After sealing, a knurled wheel presses a pattern into the warm seam of a bag. We need the wheel behind the film that takes this pressure. Yearly quantity: 1,500.

Heights are from the seam's middle, on the wheel's own axis. It carries a moulded-on silicone tyre, 52 outside, 40 inside and 16 wide, centred on the seam. The knurled wheel, 52.8 across and up to 8 mm above and 7 mm below the seam's middle, touches the tyre with up to 80 N; it must meet nothing but the tyre.

The shaft is 12 mm. A collar on it ends at +10, the shaft itself at -20, and a flat 5 mm from the axis runs from -9.5 to the end. A guide belt loops round the shaft between -11.5 and -17.5, and comes as near as 15.5 mm to the axis. Speed is 75 rpm.

The tyre needs a seat that holds it sideways, and the passing belt leaves little room below. I turn the wheel from 6061 bar and cut the groove and the reamed 12 mm bore in one chucking, so the tyre runs true to the shaft.

The groove is 40 across and 16 wide, between two low rims. The upper one is 46 across and the lower 44, tapering to 42. Both stay at least 3 mm under the tyre's surface, so the knurled wheel meets only silicone.

The wheel's upper face bears against the shaft's collar at +10. Below -10 it shrinks to a hub 26 across. Its 13 mm radius clears the guide belt by 2.5 mm, and the lower rim ends 1.5 mm above the belt. The hub goes down to -20, which gives room for a radial M5 set screw at -14.5, in the middle of the shaft's flat.

The part in CadQuery (millimetres):

```python
"""Backing wheel."""

import cadquery as cq

SHAFT = 12
SEAL_Z = -42
TRACK_W = 16
BACKING_BORE = 40
GUIDE_Z = -56.5


def turned(*profile):
    """A solid of revolution about z from (diameter, z) corners."""
    return (
        cq.Workplane("XZ")
        .polyline([(d / 2, z) for d, z in profile])
        .close()
        .revolve(360, (0, 0, 0), (0, 1, 0))
    )


def radial(d, z, reach=30):
    """A set screw's hole along +x."""
    return cq.Workplane("YZ", origin=(0, 0, z)).circle(d / 2).extrude(reach)


w = TRACK_W / 2
wheel = turned(
    (SHAFT, 10),
    (46, 10),
    (46, w),
    (BACKING_BORE, w),
    (BACKING_BORE, -w),
    (44, -w),
    (42, -10),
    (26, -10),
    (26, -19.5),
    (25, -20),
    (SHAFT, -20),
).cut(radial(5, GUIDE_Z - SEAL_Z))

result = wheel
```
